Between a motor housing's flat top and the cast foot of its socket carrier, water jets must be kept out; the joint closes to 0.8 mm on metal lands. Measured from the carrier's axis, the foot is 44 mm square with a 34 mm wide bulge reaching 25.5 mm forward. Its opening is a rounded square 37.5 mm across with corners of 15.5 mm radius, joined by a pocket 13 mm wide that reaches 22.5 mm forward. Four lands of 5.5 mm diameter stand on a 34.9 mm square, and two 4 mm dowels at 21 mm forward, 11.5 mm to either side. The dowels stand in the housing and enter 4.2 mm holes in the foot. M3 screws run down through the lands in 3.4 mm holes. The seal sees some oil and a warm housing, and 6,000 are needed each year.

The joint is flat and its closed height is fixed, so a sheet gasket is enough. I take 1 mm nitrile, which stands oil. Closing to 0.8 mm squeezes it by 20%, and the lands prevent more. A steel-rule die cuts outline and holes in one stroke.

The outline stands about 0.25 mm past the foot, except at the bulge's sides, where it slopes inward by 1.5 mm. The main opening is a plain 37.5 mm circle, which leaves 3.5 mm of rubber at the sides and about 2.8 mm between opening and screw holes. At its corners the foot's own opening runs out to 20.1 mm from the axis, so only about 1.4 mm of that 2.8 mm is squeezed. In front of the pocket 3.25 mm remains.

No rubber may lie under a land, or the joint may not close on metal. With dowel holes of 4.2 mm like the foot's, 0.1 mm of play on dowels 23 mm apart would let the gasket turn until it is 0.37 mm off at the rear lands, 42 mm away; the screws let the foot stray 0.2 mm the other way. In land holes of 5.7 mm, 0.1 mm clear all round, a land could then come down on almost 0.5 mm of rubber. So the gasket's dowel holes are 3.8 mm: they grip the dowels, and it cannot turn. The land holes are 6.3 mm, 0.4 mm clear all round, which covers the foot's 0.2 mm and leaves 0.2 mm for the cutting; the squeezed rubber beside them is still 1.4 mm wide. The dowels hold the gasket in place while the carrier is lowered, and the bulge shows which way round it goes.

The part in build123d (millimetres):

```python
"""Pedestal gasket."""

import math
from build123d import *

SOCKET_SQUARE = 44.5
SOCKET_PITCH = 34.9
SOCKET_R = 4
GASKET_T = 1
STOP_D = 5.5  # a land round each screw stands through the gasket, so that the screws tighten metal on metal
BULGE_W = 34
BULGE_OUT = 3.5
PEDESTAL_BORE = 37.5
PEDESTAL_DOWELS = [(11.5, -21), (-11.5, -21)]
DOWEL_GRIP = 3.8  # tight on the 4 mm dowels, so that the gasket cannot turn
EARTH_POCKET = (13, 22.5, 20)  # width, reach, height


def polar(r, angle):
    return r * math.cos(math.radians(angle)), r * math.sin(math.radians(angle))


def turned(point, angle):
    """A point (x, y, ...) turned about the axis."""
    c, s = polar(1, angle)
    return (point[0] * c - point[1] * s, point[0] * s + point[1] * c, *point[2:])


QUARTERS = (0, 90, 180, 270)
SOCKET_HOLES = [turned((SOCKET_PITCH / 2, SOCKET_PITCH / 2), a) for a in QUARTERS]


def vertices_at(sketch, spots):
    return [v for v in sketch.vertices() if any(math.dist((v.X, v.Y), spot[:2]) < 1e-4 for spot in spots)]


def outline(points):
    """A flat shape through corners (x, y) or (x, y, radius)."""
    with BuildSketch() as sketch:
        Polygon(*[p[:2] for p in points], align=None)
        for radius in sorted({p[2] for p in points if len(p) > 2}):
            fillet(vertices_at(sketch, [p for p in points if p[2:] == (radius,)]), radius)
    face = sketch.sketch.face()
    return face if face.normal_at().Z > 0 else -face


GASKET_HOLE = STOP_D + 0.8  # 0.2 all round for the foot's play, and 0.2 for the cutting
FOOT = SOCKET_SQUARE / 2
PEDESTAL_GASKET = [(FOOT, FOOT, SOCKET_R), (-FOOT, FOOT, SOCKET_R), (-FOOT, -FOOT, SOCKET_R), (-BULGE_W / 2, -FOOT), (-BULGE_W / 2 + 1.5, -FOOT - BULGE_OUT, 1.5),
                   (BULGE_W / 2 - 1.5, -FOOT - BULGE_OUT, 1.5), (BULGE_W / 2, -FOOT), (FOOT, -FOOT, SOCKET_R)]

width, reach, _ = EARTH_POCKET
with BuildPart() as part:
    with BuildSketch():
        add(outline(PEDESTAL_GASKET))
        Circle(PEDESTAL_BORE / 2, mode=Mode.SUBTRACT)
        with Locations((0, -reach / 2)):
            RectangleRounded(width, reach, 4, mode=Mode.SUBTRACT)
        with Locations(*SOCKET_HOLES):
            Circle(GASKET_HOLE / 2, mode=Mode.SUBTRACT)
        with Locations(*PEDESTAL_DOWELS):
            Circle(DOWEL_GRIP / 2, mode=Mode.SUBTRACT)
    extrude(amount=GASKET_T)

result = part.part
```
